A gearmotor drives a rover's track through a thin frame wall. Its shaft would reach too far out if it were bolted to the wall, so a piece is needed between them: 2,000 a year.

Datum: the shaft's axis, on the gearhead's face.

- Gearhead: 37 mm across, its centre 7 mm to one side of the shaft. A boss 12 mm across stands 6 mm out round the shaft.
- Three M3 screws come through the wall into the gearhead. They are 14.75 mm (two, 13.4 mm above and below) and 22.5 mm from the axis, on the side of the gearhead's centre.
- Wall: 1.52 mm thick, its inner face 9.0 mm from the datum. A slot 16.2 mm wide lets the motor slide 1 mm either way and must guide it.
- A rotating 10 mm hub neck starts 7.3 mm out and passes through the wall.
- Load: 1.6 N m stalled, and up to 96 N across the shaft, 22 mm out.

The screws' clamping force passes through this piece and must not relax, so it is aluminium 6061, not plastic. A 37 mm disc is parted off bar. One set-up on the mill then cuts the face for the wall, the spigot and the bore, which keeps spigot and bore concentric. The screw holes are drilled in a jig.

- The disc is 9.0 mm thick and matches the gearhead's outline, so the whole face bears.
- The 16 mm spigot slides in the 16.2 mm slot. It is 1.3 mm high, 0.2 mm less than the wall, so it never stands proud.
- One bore of 12.2 mm runs right through. It centres the motor's boss and leaves the turning neck 1.1 mm all round. The spigot keeps a 1.9 mm wall.
- The 3.4 mm screw holes leave 1.3 mm to the rim.

The model, in build123d:

```python
"""Motor seat. Between gearhead and wall: its bore takes the motor's boss, and its spigot slides in the wall's slot. The gearhead's face is z = 0"""

import math
from build123d import *

BOTTOM = (Align.CENTER, Align.CENTER, Align.MIN)
SPIGOT_PLAY = 0.2
LEAD_IN = 0.4
GEARHEAD_D = 37.0
SHAFT_OFFSET = 7.0
BOSS_D = 12.0
MOTOR_SCREW_CIRCLE, MOTOR_HOLE_ANGLES = 31.0, range(0, 360, 60)
MOTOR_SCREW_ANGLES = (120, 180, 240)  # the three of the gearhead's six holes that take screws
SEAT_T = 9.0  # sets the gearhead back from the wall, so that its shaft doesn't reach too far out
SEAT_SPIGOT_D, SEAT_SPIGOT_L = 16.0, 1.3
M3_CLEAR = 3.4


def polar(r, degrees):
    return r * math.cos(math.radians(degrees)), r * math.sin(math.radians(degrees))


MOTOR_HOLES = {a: (polar(MOTOR_SCREW_CIRCLE / 2, a)[0] - SHAFT_OFFSET, polar(MOTOR_SCREW_CIRCLE / 2, a)[1]) for a in MOTOR_HOLE_ANGLES}
MOTOR_SCREWS = [MOTOR_HOLES[a] for a in MOTOR_SCREW_ANGLES]

with BuildPart() as seat:
    with Locations((-SHAFT_OFFSET, 0)):
        Cylinder(GEARHEAD_D / 2, SEAT_T, align=BOTTOM)
    Cylinder(SEAT_SPIGOT_D / 2, SEAT_T + SEAT_SPIGOT_L, align=BOTTOM)
    chamfer(seat.edges().sort_by(Axis.Z)[-1], LEAD_IN)
    Cylinder((BOSS_D + SPIGOT_PLAY) / 2, SEAT_T + SEAT_SPIGOT_L, align=BOTTOM, mode=Mode.SUBTRACT)
    with Locations(*MOTOR_SCREWS):
        Cylinder(M3_CLEAR / 2, SEAT_T, align=BOTTOM, mode=Mode.SUBTRACT)

result = seat.part
```
